Two halves of a flooded tail cone meet in a seam along the top, and this piece ties their edges together from inside so that they stay flush at 3.6 m/s. It sits 127 mm aft of the bulkhead's face (datum), where the skin's inner face has a radius of 254 mm and slopes 5.5° toward the stern. One M5 screw comes through each half, 20 mm from the seam, and reaches 7 mm past that inner face. It is tightened on a steel bush, 10 mm across, which passes through the skin and stands on this piece; the bush's flange holds the skin down. Buoyancy foam lies below at a radius of 240 mm. The piece works in sea water, is fixed to one half first, and must let the fairing be removed repeatedly. Four are needed a year.

Both screws need strong threads in a piece that follows a surface curved two ways. Printed PA12 gives that surface without a tool, does not corrode, and takes heat-set M5 inserts that survive repeated opening.

The inserts are 10 mm long, so the strap is 11 mm thick. The foam leaves 14 mm at the strap's middle, and about 1.5 mm stays free at its aft end. It is 70 mm wide across the seam, which puts 12 mm of nylon outside each insert, and 26 mm long, which leaves 10 mm on each side of a 6 mm insert seat. The outer face copies the skin's inner face, so tightening the screws draws the bushes down on to it, and their flanges hold both edges to one surface. The holes go right through, so no water is trapped behind the inserts.

The part in FreeCAD (millimetres):

```python
"""Crown strap.

X runs forward from the stern along the hull's axis, Z up; the bulkhead's face (datum) lies at x = 825.
"""

import math

import FreeCAD as App
import Part
from FreeCAD import Vector

FLUSH = 0.2  # an insert lies this far under the strap's outer face
CLEARANCE = {2.5: 2.7, 3: 3.4, 4: 4.5, 5: 5.5, 6: 6.6, 8: 9, 12: 13.5, 16: 17.5}  # ISO 273
INSERT = {4: 8, 5: 10}  # heat-set inserts, length


def for_inserts(places, size, depth):
    """Seats for heat-set inserts in a printed piece."""
    seat_depth = INSERT[size] + FLUSH
    seat = Part.makeCylinder((size + 1) / 2, seat_depth + 1, Vector(0, 0, -seat_depth))
    hole = Part.makeCylinder(CLEARANCE[size] / 2, depth, Vector(0, 0, -depth))
    cutter = seat.fuse(hole)
    return [cutter.transformed(place.toMatrix()) for place in places]


def sunk_by(places, depth):
    return [place * App.Placement(Vector(0, 0, -depth), App.Rotation()) for place in places]


HULL_R = 265
SECTION = 840  # three equal sections
HULL_X = [850 + k * SECTION for k in range(4)]
FLANGE = 25  # each bulkhead reaches this far under its fairing
AFT_FACE = HULL_X[0] - FLANGE
SKIN = 5
TAIL_ARC, TAIL_END = 1330, 205


def tail_r(x, under=0.0):
    """The radius of the tail cone at x, or of a surface that lies under it."""
    return HULL_R - TAIL_ARC + math.sqrt((TAIL_ARC - under) ** 2 - max(AFT_FACE - x, 0) ** 2)


NOTCH_CORNER = 6
STRAP_L, STRAP_W, STRAP_T, STRAP_SCREW_Y = 26, 70, 11, (-20, 20)  # straps tie the halves together across their seams
CROWN_STRAP_X = 698


def on_skin(x, across):
    """Places on top of the tail, at distances round the skin from the seam."""
    slope = math.degrees(math.asin(max(AFT_FACE - x, 0) / TAIL_ARC))
    tilted = App.Placement(Vector(x, 0, tail_r(x)), App.Rotation(Vector(0, 1, 0), -slope))
    return [
        App.Placement(Vector(0, 0, 0), App.Rotation(Vector(1, 0, 0), math.degrees(y / tail_r(x)))) * tilted
        for y in across
    ]


def patch_prism(span, width, corner):
    box = Part.makeBox(span[1] - span[0], width, 2 * HULL_R, Vector(span[0], -width / 2, 0))
    upright = [e for e in box.Edges if e.BoundBox.ZLength > HULL_R]
    return box.makeFillet(corner, upright)


def skin_patch(outer, inner, outline):
    """What lies over an outline, between two depths under the top of the tail."""
    # The section is drawn below the axis, which keeps the seam away from the patch
    a, b = [
        [Vector(x, 0, -tail_r(x, under)) for x in (TAIL_END, (TAIL_END + AFT_FACE) / 2, AFT_FACE)]
        for under in (outer, inner)
    ]
    section = Part.Wire([
        Part.Arc(*a).toShape(),
        Part.makeLine(a[2], b[2]),
        Part.Arc(b[2], b[1], b[0]).toShape(),
        Part.makeLine(b[0], a[0]),
    ])
    layer = Part.Face(section).revolve(Vector(0, 0, 0), Vector(1, 0, 0), 360)
    return outline.common(layer)


screws = on_skin(CROWN_STRAP_X, STRAP_SCREW_Y)

outline = patch_prism((CROWN_STRAP_X - STRAP_L / 2, CROWN_STRAP_X + STRAP_L / 2), STRAP_W, NOTCH_CORNER)
strap = skin_patch(SKIN, SKIN + STRAP_T, outline)
for cutter in for_inserts(sunk_by(screws, SKIN), 5, STRAP_T + 1):
    strap = strap.cut(cutter)

result = strap
Part.show(result)
```
